- Carries the swing of a driven rear leg to the free front leg on the same side of a walking robot.
- Connects two M3 screw pins, each 20 mm out from its own hip axis. The hip axes are 125 mm apart, and both legs must stay parallel through ±35°.
- Pushes and pulls with up to 10 N, when a foot catches and the servo stalls.
- Lies flat on a nut at each pin, under the screw head, and must turn freely.
- A rocking leg passes midway. At its worst it comes 6.4 mm outboard of the line between the pins, at the level of the link's underside, and 2.6 mm below the link.
- 600 a year, from sheet that varies by 0.2 mm in thickness.

Parallel legs need a link exactly as long as the distance between the hips, so the holes are 125 mm apart. At 35° the pins still have a lever of 20 × cos 35° = 16 mm, far from a dead point.

Pushing is the harder case, since a long flat strip can buckle. In 3 mm acrylic, 8 mm wide, the limit is π² × 3000 × 18 / 125² = 34 N, and still about 28 N in 2.8 mm sheet, against 10 N. A wider strip would be stiffer but would close on the rocking leg. With 4 mm each side of the pin line, about 2 mm stays free.

It is laser cut in one pass, with full round ends. The 3.2 mm holes turn directly on the screws. Their 0.2 mm of play at each end is accepted at these low loads, and saves fitting bushes.

CAD program (FreeCAD, mm):

```python
"""Link."""

import math

import FreeCAD as App
import Part
from FreeCAD import Vector

SHEET = 3
M3_HOLE = 3.2
REAR_HIP_X, FRONT_HIP_X, HIP_Y = 37.5, 36, 62.5
LINK_W = 8
LINK_L = math.hypot(2 * HIP_Y, REAR_HIP_X - FRONT_HIP_X)

x, r = LINK_L / 2, LINK_W / 2
outline = Part.Wire([
    Part.LineSegment(Vector(-x, -r, 0), Vector(x, -r, 0)).toShape(),
    Part.Arc(Vector(x, -r, 0), Vector(x + r, 0, 0), Vector(x, r, 0)).toShape(),
    Part.LineSegment(Vector(x, r, 0), Vector(-x, r, 0)).toShape(),
    Part.Arc(Vector(-x, r, 0), Vector(-x - r, 0, 0), Vector(-x, -r, 0)).toShape(),
])
link = Part.Face(outline).extrude(Vector(0, 0, SHEET))
for hole_x in (-x, x):
    link = link.cut(Part.makeCylinder(M3_HOLE / 2, SHEET + 2, Vector(hole_x, 0, -1)))

result = link
Part.show(result)
```
